Behind a sliding drawer, a 10 mm cable bundle hangs in a loose loop and needs a floor to lie on. Heights count from the top of the base rails, depths from the rack's middle, rear positive. Two upright steel webs stand 520 mm apart, flat from 4.5 mm up. The rear panel's inner face is at 275.5 mm, and the drawer's underside passes at 12 mm, with screw tips below it down to 9 mm. Circuit boards overhead, whose housings end at -143 mm, must still come out downwards. The loop's fixed end is held by a clip with an M4 screw, 65 mm right of centre at depth 173 mm. There's 38 mm of free height below the rail tops. The load is only the cable, and the yearly number is 120.

A single 1.5 mm sheet of 304, laser cut with one fold, spans the 520 mm between the webs and is welded to them. Its underside lies at 4.5 mm, where the webs become flat above their bends. Its top is then at 6 mm, which leaves 6 mm under the drawer and 3 mm under its screw tips.

From the rear panel it runs forward to about -111 mm. That supports the loop over much of the drawer's travel, yet stays 32 mm behind the housings, so the boards can still drop out. The front edge turns down 20 mm: this stiffens the long free edge and gives the cable a rounded bend to slide over instead of a cut one. The flange hangs well within the 38 mm.

The only hole is 5.4 mm, for an M4 clinch nut under the clip's screw.

The model, in CadQuery:

```python
"""Cable pan. z = 0 is its underside, 4.5 mm above the rail tops."""

import cadquery as cq

DEPTH = 560
TUBE_R = 3
SHEET, BEND_R = 1.5, 3
MID = SHEET / 2
CLINCH_HOLE = 5.4  # for the M4 clinch nut
FACE_Y = DEPTH / 2 - TUBE_R  # outer faces of fronts and back
INNER_Y = FACE_Y - SHEET
BAY = {"Wide": 565, "Narrow": 295}
FLANGE = 20
INSET = 22.5
PAN_Y = -110
CLIP_ARM = 13
PAN_CLIP = (65, 160)


pan = (
    cq.Workplane("YZ")
    .moveTo(INNER_Y, 0)
    .lineTo(PAN_Y + MID + BEND_R, 0)
    .tangentArcPoint((PAN_Y + MID, -BEND_R), relative=False)
    .lineTo(PAN_Y + MID, -FLANGE)
    .lineTo(PAN_Y - MID, -FLANGE)
    .lineTo(PAN_Y - MID, -BEND_R)
    .tangentArcPoint((PAN_Y + MID + BEND_R, SHEET), relative=False)
    .lineTo(INNER_Y, SHEET)
    .close()
    .extrude((BAY["Wide"] - 2 * INSET) / 2, both=True)
    .faces(">Z")
    .workplane(origin=(PAN_CLIP[0], PAN_CLIP[1] + CLIP_ARM, 0))
    .hole(CLINCH_HOLE)
)

result = pan
```
